Design the abutment for an adjusting screw. A sliding plate that carries a gearbox is pushed into mesh by two M12 screws, each backed by one of these.

- Mounting: against the underside of a steel plate, which has two M10 threads 40 apart for screws 50 long.
- The sliding plate's end face is parallel to that row of threads and 20.5 from it. It moves up to 1 mm either way.
- The M12 screw pushes square to that face, midway between the two threads and 15 below the mounting plate.
- If the sliding plate's own bolts slip, tooth forces push back with 5.2 kN on each screw.
- Two on each machine, 20 a year.

A short length of bright flat is enough here: C45, sawn, drilled and tapped, with no milled faces.

It is 25 thick along the push, which leaves 8 to the sliding plate and gives the M12 screw two diameters of thread. At 30 high, the thread sits at mid-height, 15 below the mounting face. The length is 70.

Two 11 mm holes, 40 apart, take the M10 screws, with 20 of each left for the plate above. Between them and the M12 thread 8.5 of metal remains. The push acts 15 from the mounting face and tips the block about its far edge, 12.5 behind the screws: 5.2 × 15 / 12.5 = 6.2 kN, or 3.1 kN on each M10.

CAD program (OpenSCAD, mm):

```openscad
// Jack block.

$fn = 96;

JACK_BLOCK = [25, 70, 30];
JACK_BLOCK_SCREWS = 40;
SCREW_HOLE = 11;  // M10 clearance
JACK_BORE = 12;
eps = 0.1;

module bore(d, depth) {
    translate([0, 0, -depth - eps])
        cylinder(d = d, h = depth + 2 * eps);
}

module block() {
    difference() {
        translate([-JACK_BLOCK[0] / 2, -JACK_BLOCK[1] / 2, 0])
            cube(JACK_BLOCK);

        for (s = [-1, 1])
            translate([0, s * JACK_BLOCK_SCREWS / 2, JACK_BLOCK[2]])
                bore(SCREW_HOLE, JACK_BLOCK[2]);

        translate([JACK_BLOCK[0] / 2, 0, JACK_BLOCK[2] / 2])
            rotate([0, 90, 0])
                bore(JACK_BORE, JACK_BLOCK[0]);
    }
}

block();
```
